- Closes the top of an earthed bench controller over mains wiring; it must come off from behind for service.
- Datum: case centre line, outer face of the rear wall, top of the case.
- Ahead: a fixed top strip ends 125 mm in front of the rear wall. Behind its edge a support ledge 10 mm deep lies 1 mm below the top, with a sloping lead-in.
- Sides: end caps with inner faces at ±114.5 mm. Their grooves are 1.8 mm deep and 1.6 mm wide, from 0.3 mm above to 1.3 mm below the top, open at the rear.
- Rear: the wall's upper edge is 2.5 mm below the top. It has M3 threads at ±80 mm, 7.5 mm down.
- Must be earthed through its fixings. Indoor use; 3,000 a year.

Sliding in from the rear needs only two screws, since the grooves hold both sides and the ledge carries the front edge. The lid is 1 mm DC01 steel, laser cut, folded once and powder coated. In a 1.6 mm groove that leaves 0.3 mm above and below.

The plate is 232 mm wide, so each edge sits 1.5 mm deep in its groove. The front corners taper over 4 mm to find the grooves. The front edge stops 0.5 mm short of the fixed strip.

An 11 mm flange folds down outside the rear wall and overlaps it by 8.5 mm. The flange is only 228 mm wide, to pass between the caps with 0.5 mm each side, and the sliding edges end just ahead of the bend. Its two holes are 3.6 mm, to take up the bend's error. Toothed washers under the screws cut through the coating and earth the lid.

The model, in FreeCAD:

```python
"""Lid. x = 0 is the case's centre line, y = 0 the middle of its depth, with +y to the rear, and z = 0 the bench under its feet.
The rear wall's outer face is at y = 75 and the top of the case at z = 57."""

import math

import FreeCAD as App
import Part
from FreeCAD import Vector

WIDTH = 238
SHEET = 1
BEND_R = 1
FOOT_H = 5
CASE_D, CASE_H = 150, 52
FRONT, REAR = -CASE_D / 2, CASE_D / 2
TOP = FOOT_H + CASE_H
STRIP, SEAM = 25, 0.5
LID_FLANGE, RELIEF = 11, 2
CAP_T = 4.5
CAP_X = WIDTH / 2 - CAP_T
GROOVE_DEPTH, GROOVE_PLAY = 1.8, 0.3  # takes the edges of chassis and lid
CASE_W = 2 * (CAP_X + GROOVE_DEPTH - GROOVE_PLAY)
FLANGE_W = 2 * (CAP_X - SEAM)
FLARE_L = 4
LID_SCREWS = [(-80, 49.5), (80, 49.5)]
M3_COARSE = 3.6

edge, end = FRONT + STRIP + SEAM, REAR - BEND_R - RELIEF
bend_y, bend_z = REAR - BEND_R, TOP - SHEET - BEND_R


def point(y, z):
    """Point of the section, on the lid's left side."""
    return Vector(-FLANGE_W / 2, y, z)


def bend(radius):
    """Quarter arc of the bend, from the top down to the flange."""
    d = radius * math.sqrt(0.5)
    return Part.Arc(
        point(bend_y, bend_z + radius),
        point(bend_y + d, bend_z + d),
        point(bend_y + radius, bend_z),
    ).toShape()


outer = [point(edge, TOP), point(bend_y, TOP)]
flange = [
    point(REAR + SHEET, bend_z),
    point(REAR + SHEET, TOP - LID_FLANGE),
    point(REAR, TOP - LID_FLANGE),
    point(REAR, bend_z),
]
inner = [point(bend_y, TOP - SHEET), point(edge, TOP - SHEET), point(edge, TOP)]

section = Part.Wire([
    Part.makePolygon(outer).Edges[0],
    bend(BEND_R + SHEET),
    *Part.makePolygon(flange).Edges,
    bend(BEND_R),
    *Part.makePolygon(inner).Edges,
])
lid = Part.Face(section).extrude(Vector(FLANGE_W, 0, 0))

# the edges that slide in the caps' grooves
corners = [(FLANGE_W / 2, edge), (CASE_W / 2, edge + FLARE_L), (CASE_W / 2, end), (FLANGE_W / 2, end)]
outline = Part.makePolygon([Vector(x, y, TOP) for x, y in corners + corners[:1]])
slide = Part.Face(outline).extrude(Vector(0, 0, -SHEET))
lid = lid.multiFuse([slide, slide.mirror(Vector(0, 0, 0), Vector(1, 0, 0))]).removeSplitter()

for x, z in LID_SCREWS:
    lid = lid.cut(Part.makeCylinder(M3_COARSE / 2, 3 * SHEET, Vector(x, REAR - SHEET, z), Vector(0, 1, 0)))

result = lid
Part.show(result)
```
